The front of a small peristaltic pump needs a cover that a technician takes off by hand to change the tubes. With it on, he should be able to see whether the tubes are sound and the rollers turn.

From the shaft's centre, the pump housing's front face reaches 38 mm to each side, 38 up and 42 down, with 6 mm corners. It has M3 threads, 10 deep, at (±30, 30) and (±32.5, −20), for knurled screws 12 mm long. Three rollers sit loose on their pins, and their ends are 0.5 mm below that face; nothing but the cover keeps them on. The pump turns at up to 60 rpm. Drops of 7.5% peroxide may fall on it. We build 200 a year.

He has to see the tubes, so the cover is clear: acrylic, which stands dilute peroxide.

It is a flat plate with the housing's own outline, 76 × 80 mm. A flat back is all the rollers need, as it stops them after 0.5 mm and so keeps them on their pins.

At 4 mm thick it leaves 8 mm of each 12 mm screw in the thread, more than two diameters. The plate is also stiff enough to lie flat between screws 50 to 65 mm apart. The holes are 3.4 mm, so it drops on without fiddling. The lower pair is 5 mm wider apart than the upper one, so the cover won't go on upside down.

With no bends, pockets or threads, laser cutting finishes it in one step.

The model, in CadQuery:

```python
"""Pump cover."""

import cadquery as cq

CLEAR_M3 = 3.4
PUMP_W = 76
PUMP_ABOVE = 38
PUMP_BELOW = 42
PUMP_CORNER = 6
PUMP_COVER_T, PUMP_COVER_HOLES = 4, [(-30, 30), (30, 30), (-32.5, -20), (32.5, -20)]


cover = (
    cq.Workplane("XY")
    .center(0, (PUMP_ABOVE - PUMP_BELOW) / 2)
    .rect(PUMP_W, PUMP_ABOVE + PUMP_BELOW)
    .extrude(PUMP_COVER_T)
    .edges("|Z")
    .fillet(PUMP_CORNER)
)

holes = (
    cq.Workplane("XY")
    .pushPoints(PUMP_COVER_HOLES)
    .circle(CLEAR_M3 / 2)
    .extrude(PUMP_COVER_T)
)

result = cover.cut(holes)
```
